Background: the larger joints of a wearable measuring arm each turn on two 6800 ball bearings (10 x 19 x 5 mm) inside a sintered nylon housing of 30 mm outside diameter. Nylon is neither accurate nor hard enough to seat them, and the joint also needs an end stop. Design the part between bearings and housing.

- Datum: the housing's open face.
- The bearings stand 6 mm apart. A wave washer, 0.9 mm high when fitted, preloads them from the open side.
- The next link turns 0.5 mm above the datum. It can have an arc slot up to 2.8 mm deep, as long as travel and stop require; the largest travel is 195°.
- Worst stop torque: 7.5 N m. The stop must lie at a known angle in the housing.
- The spacers between and in front of the inner rings are 12.5 mm in diameter and must turn freely.
- Need: 80 a year.

Bearing seat and stop in one metal piece means that the stop's torque never passes through nylon at a point. I turn it from 6061-T6, outside and 19 mm seat in one chucking, so they run true.

The stack gives the length: 1.1 mm lip, 0.9 washer, then 5 + 6 + 5, which is 18 mm. The lip's bore is 17 mm, well clear of the spacers. The body is 21.5 mm outside and is bonded into the housing over its length.

A 2 mm flange, turned to 26.8 mm, stays inside the 30 mm housing. Three flats, milled 11 mm from the axis, set its angle.

The stop is a curved dog on the flange, 3.4 mm wide at a radius of 11.7 mm and 3 mm high, so 2.5 mm of it enters the slot. At 7.5 N m it carries 640 N on 8.5 mm², or 75 MPa, against a yield of 276. It spans 44° between its end centres, which gives it a broad root and still leaves the slot room for 195°.

CAD program (build123d, mm):

```python
"""Large sleeve."""

import math
from collections import namedtuple
from itertools import pairwise
from build123d import *

Size = namedtuple("Size", "name bore outer sleeve housing square spacer screw_r dogs dog dog_arc dog_r")
LARGE = Size("Large", 10, 19, 21.5, 30, 7, 12.5, 11.5, 1, 3.4, 44, 11.7)  # bearings 6800
BEARING_W = 5
BEARING_GAP = 6
LIP = 1.1
WAVE_H = 0.9
FRONT_BEARING = -(LIP + WAVE_H + BEARING_W)
SLEEVE_L = -FRONT_BEARING + BEARING_GAP + BEARING_W
FLANGE_T, FLANGE_FLAT, LEAD_IN = 2, 0.25, 0.3  # the flange's flats stand this far outside the sleeve
DOG_H = 3
Z = Vector(0, 0, 1)


def polar(r, degrees):
    return Vector(r * math.cos(math.radians(degrees)), r * math.sin(math.radians(degrees)))


def outline(points, mode=Mode.ADD):
    """A polygon of the sketch being built, whichever way round its points run."""
    points = [tuple(Vector(p))[:2] for p in points]
    area = sum(a[0] * b[1] - b[0] * a[1] for a, b in pairwise(points + points[:1]))
    return Polygon(*(points if area > 0 else points[::-1]), align=None, mode=mode)


def turned(profile):
    """A round piece from its (radius, z) outline."""
    with BuildPart() as part:
        with BuildSketch(Plane.XZ):
            outline(profile)
        revolve(axis=Axis.Z)
    return part.part


def arc_band(radius, angle, width):
    """A curved band with round ends; its middle lies on -y."""
    with BuildSketch() as band:
        SlotArc(Edge.make_three_point_arc(*(polar(radius, 270 + a) for a in (-angle / 2, 0, angle / 2))), width)
    return band.sketch


def dog_bands(size, angle, width):
    """A band on the circle of each stop dog."""
    with BuildSketch() as bands:
        with PolarLocations(0, size.dogs):
            add(arc_band(size.dog_r, angle, width))
    return bands.sketch


def flange_d(size):
    return 2 * size.dog_r + size.dog


def flange_plan(size, play=0.0):
    """Its flats clock the dogs in the housing; a single dog has a third flat opposite."""
    flat = size.sleeve / 2 + FLANGE_FLAT + play / 2
    with BuildSketch() as plan:
        Circle((flange_d(size) + play) / 2)
        with Locations((0, flat if size.dogs == 1 else size.housing)):
            Rectangle(2 * flat, 2 * size.housing, align=(Align.CENTER, Align.MAX), mode=Mode.INTERSECT)
    return plan.sketch


size = LARGE

outer, seat, lip, rim = size.sleeve / 2, size.outer / 2, size.outer / 2 - 1, flange_d(size) / 2
with BuildPart() as part:
    add(turned([(lip, 0), (rim, 0), (rim, -FLANGE_T), (outer, -FLANGE_T), (outer, LEAD_IN - SLEEVE_L), (outer - LEAD_IN, -SLEEVE_L),
                (seat + LEAD_IN, -SLEEVE_L), (seat, LEAD_IN - SLEEVE_L), (seat, -LIP), (lip, -LIP)]))
    extrude(flange_plan(size), amount=SLEEVE_L, dir=-Z, mode=Mode.INTERSECT)
    extrude(dog_bands(size, size.dog_arc, size.dog), amount=DOG_H, dir=Z)

result = part.part
```
